Design the driving gear for a robot's turning column. The motor stands shaft down above an oil-filled gear room. Distances run down from the shoulder of its shaft.

- Motor shaft: 24 mm, 45 mm long, with a key 8 mm wide and 36 long. 13 N m rated, 36 N m peak, up to 4,500 rpm, both ways.
- Driven wheel: module 2, 79 teeth, 18 mm wide, from 107 to 125 mm; its axis is 103 mm away.
- A ball bearing 40 × 68 × 15 can be held in the column from 79 to 94 mm; its outer ring slides in its bore.
- The room ends at 129 mm, and is 62 mm across around the teeth.
- Motor and gear are lifted out together for service.
- No fitting force may go through the motor's bearings.
- Play in the mesh: about 0.16 mm.

Yearly need: 1,500.

A centre distance of 103 mm at module 2 leaves 24 teeth. At peak they carry 36 / 0.024 = 1,500 N. The teeth sit some 116 mm below the motor's shoulder, so I use the bearing: it stands only 30 mm from the middle of the mesh.

The gear is one piece of 16MnCr5, 126 mm long, turned and hobbed, with case-hardened teeth. They are 20 mm wide and overlap the wheel by 1 mm each side. The shoulder under the bearing is 43 mm, the root diameter, so the hob runs out freely over it. A circlip holds the bearing from above, and the shank beyond is 39.5 mm, so the ring slides on easily.

The bore is 24 mm over the first 47 mm, enough for the whole shaft, and is opened to 32 mm below that. The gear is shrunk on warm up to the shoulder, which spares the motor's bearings; an M6 set screw secures it. Each gear's teeth are 0.08 mm thin, which gives the play.

The part in FreeCAD (millimetres):

```python
"""A1 pinion."""

import math
import FreeCAD as App
import Part
from FreeCAD import Vector


def polar(r, angle, x=0, y=0):
    return x + r * math.cos(math.radians(angle)), y + r * math.sin(math.radians(angle))


KEYS = {3: (1.8, 1.4, 3), 5: (3, 2.3, 5), 6: (3.5, 2.8, 6), 8: (4, 3.3, 7)}  # DIN 6885: width: depth in the shaft, in the hub, height
BEARING_BORE, BEARING_WIDE = 40, 15  # 6008
TIGHT = 0.01
CLIP_D, CLIP_GROOVE, CLIP_SLOT = 40, 37.5, 1.85
LEAD = 0.6  # lead-in chamfer of seats
MOTOR_SHAFT, MOTOR_KEY = 24, 8
MOTOR_COLLAR = 5
REDUCER_SHOULDER = 28  # how far that reaches into the housing
DECK_Z = 287
MODULE = 2
PINION_TEETH = 24
WHEEL_WIDE = 18
BACKLASH = 0.08  # off each gear. Fits, run-out and warmth take 0.15 of the mesh's 0.16 at the most; 0.16 is 0.2 arcmin at the axis. The flanks are not ground
A1_MOTOR_Z = 445
PINION_SHANK, PINION_SHOULDER = 39.5, 43
A1_BEARING_Z = 346


def turned(profile):
    """A body that is round about Z, from its half section (radius, height)."""
    points = [Vector(r, 0, z) for r, z in profile]
    face = Part.Face(Part.makePolygon(points + points[:1]))
    return face.revolve(Vector(0, 0, 0), Vector(0, 0, 1), 360)


def hub_keyway(bore, key, z0, z1):
    return Part.makeBox(bore / 2 + KEYS[key][1], key, z1 - z0, Vector(0, -key / 2, z0))


def tooth_flanks(module, teeth, radii, backlash=BACKLASH):
    """Half the angle of an involute tooth at each radius."""
    pitch = module * teeth / 2
    base = pitch * math.cos(math.radians(20))

    def involute(r):
        a = math.acos(min(base / r, 1))
        return math.tan(a) - a

    return [math.degrees((math.pi * module / 2 - backlash) / (2 * pitch) + involute(pitch) - involute(r)) for r in radii]


def spur_teeth(teeth, z0, z1):
    pitch = MODULE * teeth / 2
    root, tip = pitch - 1.25 * MODULE, pitch + MODULE
    foot = max(root, pitch * math.cos(math.radians(20)))
    radii = (foot, (foot + tip) / 2, tip)
    half, edges = tooth_flanks(MODULE, teeth, radii), []
    for k in range(teeth):
        def on(r, a):
            return Vector(*polar(r, 360 * k / teeth + a), z0)

        up = [on(r, -a) for r, a in zip(radii, half)]
        down = [on(r, a) for r, a in zip(radii, half)][::-1]
        gap = [down[-1]]
        if foot > root:
            gap += [on(root, half[0]), on(root, 360 / teeth - half[0])]
        gap.append(on(foot, 360 / teeth - half[0]))
        edges += [Part.Arc(*up).toShape(), Part.makeLine(up[-1], down[0]), Part.Arc(*down).toShape()]
        edges += [Part.makeLine(a, b) for a, b in zip(gap, gap[1:])]
    return Part.Face(Part.Wire(edges)).extrude(Vector(0, 0, z1 - z0))


def bore_profile(d, z0, z1):
    """A bore with a lead-in at z1."""
    return [(0, z1), (d / 2 + LEAD, z1), (d / 2, z1 - LEAD), (d / 2, z0), (0, z0)]


def clip_groove(z):
    """In a shaft, from z upward."""
    outer = Part.makeCylinder(CLIP_D / 2 + 1, CLIP_SLOT, Vector(0, 0, z))
    return outer.cut(Part.makeCylinder(CLIP_GROOVE / 2, CLIP_SLOT, Vector(0, 0, z)))


PINION_WIDE, PINION_GRIP, PINION_RELIEF = WHEEL_WIDE + 2, 47, 32
PINION_SCREW = (6, 8)
A1_PINION = A1_MOTOR_Z - DECK_Z - REDUCER_SHOULDER + 1 - MOTOR_COLLAR  # lengths
PINION_BEARING = A1_BEARING_Z - A1_MOTOR_Z + MOTOR_COLLAR  # on the A1 pinion, from its shoulder up to its circlip
PINION_CLIP = PINION_BEARING + BEARING_WIDE


def pinion_shank(length):
    """From the motor's end to the teeth."""
    r, seat, shoulder, teeth = PINION_SHANK / 2, (BEARING_BORE + TIGHT) / 2, PINION_SHOULDER / 2, PINION_WIDE - length
    return [
        (r - 0.5, 0), (r, -0.5),
        (r, PINION_CLIP + 6), (seat, PINION_CLIP + 5),
        (seat, PINION_BEARING), (shoulder, PINION_BEARING),
        (shoulder, teeth),
    ]


length = A1_PINION

gear = turned([(0, 0), *pinion_shank(length), (0, PINION_WIDE - length)])
gear = gear.fuse(spur_teeth(PINION_TEETH, -length, PINION_WIDE - length)).removeSplitter()
gear = gear.cut(turned(bore_profile(MOTOR_SHAFT, -length, 0)))
gear = gear.cut(Part.makeCylinder(PINION_RELIEF / 2, length - PINION_GRIP, Vector(0, 0, -length)))
gear = gear.cut(clip_groove(PINION_CLIP))
gear = gear.cut(hub_keyway(MOTOR_SHAFT, MOTOR_KEY, -PINION_GRIP - 1, 0))

# set screw
top = 0.5  # how far the metal may stand above the face
set_screw = Part.makeCylinder(PINION_SCREW[0] / 2, PINION_SCREW[1] + 1 + top, Vector(-PINION_SHANK / 2 - top, 0, -14), Vector(1, 0, 0))
gear = gear.cut(set_screw)

result = gear.removeSplitter()
Part.show(result)
```
